On top of the drone's inner wing is an inspection opening above the main spar. It needs a cover that lies flush and comes off without tools.

The opening is an oval with round ends, 60.8 mm long in the flight direction and 24.8 wide. Under it is a flat, level seat, which is the datum. Two disc magnets, 6 × 3 mm, are sunk flush in the seat, 22 mm ahead of and behind the middle. The cover carries two more of the same size to meet them.

The wing's outer surface slopes down toward the rear. It is about 9.7 mm above the seat at the front end of the oval, 7.4 in the middle and 3.7 at the rear end. Suction in flight is about 0.5 N. The cover sees sun and rain. Make 120 a year.

Flush on a sloping, curved surface means that no two places have the same height, so I print the cover in PA12, and paint it, as bare PA12 grows brittle in the sun. It lies on its magnet seats, which puts them in one plane.

The outline is 60 × 24 mm, which leaves a 0.4 mm seam all round. The top is a 1.2 mm shell that follows the wing.

Two posts, 8.6 mm across, come down to the level seat at 22 mm from the middle. Each has a pocket 6.2 mm wide and 3 deep, so its magnet ends flush and touches its partner with no gap. Glue in the 0.1 mm round the magnet holds it; without glue it would stay behind on the seat. At the rear post, where the wing is only about 4.8 mm above the seat, some 1.8 mm of plastic remains over the magnet's middle, and 1.4 mm over the pocket's rear edge.

A 2 mm rib joins the posts and stiffens the shell between them. It stops 1 mm above the seat, so only the posts touch.

To take the cover off, press one long side, about 9 mm from the middle. The cover tips over the edge of its posts, 4.3 mm from the middle, so the push has a lever of 4.7 mm against the magnets' 4.3 and need be no more than their pull. The seam on the other side opens from 0.4 to about 0.8 mm, and a fingernail gets under the shell.

The part in CadQuery (millimetres):

```python
"""Left oval cover."""

import math
import cadquery as cq

SECTIONS = [
    (0, -11, 95, 858, 91, 124, -3, 0.68, 11, 195, 0),
    (20, -1, 95, 848, 91, 121, -3, 0.68, 11, 135, 0),
    (40, 31, 95, 821, 91, 113, -2, 0.68, 10, 25, 0),
    (60, 79, 95, 790, 91, 103, -1, 0.68, 7, 0, 0),
    (80, 124, 95, 756, 90, 90, 2, 0.68, 2, 0, 0),
    (105, 161, 95, 712, 90, 76, 4, 0.68, 0, 0, 0),
    (140, 190, 97, 671, 90, 63, 7, 0.68, 0, 0, 0),
    (185, 221, 99, 652, 90, 55, 9, 0.68, 0, 0, 0),
    (235, 255, 101, 649, 91, 49, 9, 0.68, 0, 0, 0),
    (280, 286, 103, 657, 93, 45, 8, 0.65, 0, 0, 0),
    (340, 327, 105, 681, 96, 42, 7, 0.58, 0, 0, 0),
    (400, 368, 107, 713, 99.5, 40, 6, 0.52, 0, 0, 0),
    (460, 409, 109, 746, 103, 38.5, 5.5, 0.5, 0, 0, 0),
    (640, 533, 115.5, 845, 113, 34, 5, 0.5, 0, 0, 0),
    (820, 657, 122, 944, 123, 29.5, 4.5, 0.5, 0, 0, 0),
    (880, 698, 124.5, 975, 126.5, 28, 4, 0.5, 0, 0, 0),
    (916, 719, 132.5, 985, 134.5, 26, 3.5, 0.5, 0, 0, 18),
    (948, 737, 152, 987, 153, 22, 3, 0.5, 0, 0, 40),
    (976, 774, 179, 989, 179, 17, 2, 0.5, 0, 0, 52),
    (993, 838, 201, 995, 200, 11, 1, 0.5, 0, 0, 58),
    (999, 893, 211, 1001, 210, 7, 0.5, 0.5, 0, 0, 60),
    (1001, 945, 215, 1003, 214, 3, 0, 0.5, 0, 0, 60),
]  # reflex and wash-out trim the wing with level elevons at 18 m/s
ROOT_X = 185
WINGLET_X = 880
TRAILING_EDGE = 1.7  # two skins thick
COVER_MAGNET_D, COVER_MAGNET_H = 6, 3
OVAL, OVAL_LENGTH, OVAL_WIDTH = (241, 410), 60, 24
COVER_WALL = 1.2
ROWS = [(-r[0], *r[1:]) for r in SECTIONS[3:0:-1]] + SECTIONS
STATIONS = [r[0] for r in ROWS if r[0] <= WINGLET_X]
for inner, outer in zip(ROWS[len(STATIONS) - 1:], ROWS[len(STATIONS):]):
    STATIONS.append(STATIONS[-1] + math.hypot(outer[0] - inner[0], outer[2] - inner[2], (outer[1] - inner[1]) / 4))


def faired(station):
    """The section's sizes at a station, on a fair curve through the rows. Up to the winglet, the station is x."""
    def slope(i):
        a, b = max(i - 1, 0), min(i + 1, len(ROWS) - 1)
        if i in (a, b):
            return [(q - p) / (STATIONS[b] - STATIONS[a]) for p, q in zip(ROWS[a], ROWS[b])]
        h, g = STATIONS[i] - STATIONS[a], STATIONS[b] - STATIONS[i]
        return [((q - p) / h * g + (r - q) / g * h) / (h + g) * (p != q != r) for p, q, r in zip(ROWS[a], ROWS[i], ROWS[b])]

    k = min(sum(s <= abs(station) for s in STATIONS) - 1, len(ROWS) - 2)
    step = STATIONS[k + 1] - STATIONS[k]
    t = (abs(station) - STATIONS[k]) / step
    x, *rest = [(1 + 2 * t) * (1 - t) ** 2 * a + t * (1 - t) ** 2 * step * p + t * t * (3 - 2 * t) * b + t * t * (t - 1) * step * q
                for a, b, p, q in zip(ROWS[k], ROWS[k + 1], slope(k), slope(k + 1))]
    return (station if abs(station) <= WINGLET_X else x, *rest)


def half_thickness(t):
    """The NACA four-digit thickness form, for a thickness of 1."""
    return 5 * (0.2969 * t ** 0.5 - 0.126 * t - 0.3516 * t ** 2 + 0.2843 * t ** 3 - 0.1036 * t ** 4)


def aerofoil(row, turn):
    """A point of a section; turn runs from -pi (trailing edge, below) through 0 (leading edge) to pi."""
    x, y0, z0, y1, z1, thickness, camber, reflex, hump, tail, cant = row
    t = (1 - math.cos(turn)) / 2
    half = thickness * half_thickness(t) + TRAILING_EDGE / 2 * t + tail * t ** 20 * (1 - t) ** 0.5
    reflexed = camber * 11.5 * t * (1 - t) * (reflex - t)
    deck = hump * 46 * t ** 2 * (1 - t) ** 4 * (turn > 0)
    up = (z1 - z0) * t + reflexed + deck + math.copysign(half, turn)
    return cq.Vector(x - up * math.sin(math.radians(cant)), y0 + (y1 - y0) * t, z0 + up * math.cos(math.radians(cant)))


def heights(x, y):
    """z of the lower and the upper surface at a place of the plan."""
    row = faired(x)
    turn = math.acos(max(-1, min(1, 1 - 2 * (y - row[1]) / (row[3] - row[1]))))
    return aerofoil(row, -turn).z, aerofoil(row, turn).z


def skin_point(x, turn, depth):
    """A point that lies depth under the surface, in the plane of its section."""
    spanwise = aerofoil(faired(x + 0.5), turn) - aerofoil(faired(x - 0.5), turn)
    normal = spanwise.cross(aerofoil(faired(x), turn + 0.002) - aerofoil(faired(x), turn - 0.002)).normalized()
    cant = math.radians(faired(x)[-1])
    outboard = cq.Vector(math.cos(cant), 0, math.sin(cant))
    lean = normal.dot(outboard)
    return aerofoil(faired(x), turn) - (normal - outboard * lean) * (depth / (1 - lean ** 2))


def closed_section(points):
    curve = cq.Edge.makeSpline(points, parameters=list(range(len(points))))
    return cq.Wire.assembleEdges([curve, cq.Edge.makeLine(points[-1], points[0])])


def outer_section(row):
    return closed_section([aerofoil(row, math.pi * k / 18) for k in range(-18, 19)])


def room_end(x, depth, height, inside, outside):
    """The turn, between two others, at which the room inside a wall of that depth has that height."""
    for _ in range(14):
        turn = (inside + outside) / 2
        inside, outside = (turn, outside) if skin_point(x, turn, depth).z - skin_point(x, -turn, depth).z > height else (inside, turn)
    return turn


def inner_points(x, depth, height):
    """The room inside a wall of that depth, from the trailing edge below to the one above. It ends where it has that height."""
    last = room_end(x, depth, height, 2, math.pi - 0.12)
    return [skin_point(x, last * k / 18, depth) for k in range(-18, 19)]


WING_STATIONS = [ROOT_X, 190, 200, 215, 235, 255, 280, 310, 340, 370, *range(400, 801, 40), 830, 855, 872, WINGLET_X]
OVAL_SEAT = (*OVAL, round(heights(*OVAL)[1]) - 7)
OVAL_MAGNETS = [(0, j * (OVAL_LENGTH / 2 - 8)) for j in (-1, 1)]


def wing_skin(depth=0):
    """The wing, or the room inside a wall of that depth, about the axes of the oval's seat."""
    sections = [closed_section(inner_points(x, depth, 1)) if depth else outer_section(faired(x)) for x in WING_STATIONS]
    return cq.Workplane(obj=cq.Solid.makeLoft(sections)).translate(tuple(-c for c in OVAL_SEAT))


def magnet_seat(d, h, lead=0.3):
    """A hole that goes up from the origin, with its lead-in."""
    r = (d + 0.2) / 2
    return (
        cq.Workplane("XZ")
        .polyline([(0, 0), (r + lead, 0), (r, lead), (r, h), (0, h)])
        .close()
        .revolve(360, (0, 0, 0), (0, 1, 0))
    )


def oval_room(grow, bottom=0):
    return (
        cq.Workplane("XY", origin=(0, 0, bottom))
        .slot2D(OVAL_LENGTH + 2 * grow, OVAL_WIDTH + 2 * grow, 90)
        .extrude(40)
    )


def make_left_oval_cover():
    posts = (
        cq.Workplane("XY", origin=(0, 0, -2))
        .pushPoints(OVAL_MAGNETS)
        .circle((COVER_MAGNET_D + 2.6) / 2)
        .extrude(22)
    )
    rib = cq.Workplane("XY", origin=(0, 0, 1)).box(2, OVAL_LENGTH - 16, 19, centered=(True, True, False))
    room = oval_room(1, -1).intersect(wing_skin(COVER_WALL)).cut(posts).cut(rib)

    cover = oval_room(0).intersect(wing_skin()).cut(room)
    for x, y in OVAL_MAGNETS:
        cover = cover.cut(magnet_seat(COVER_MAGNET_D, COVER_MAGNET_H).translate((x, y, 0)))
    return cover


result = make_left_oval_cover()
```
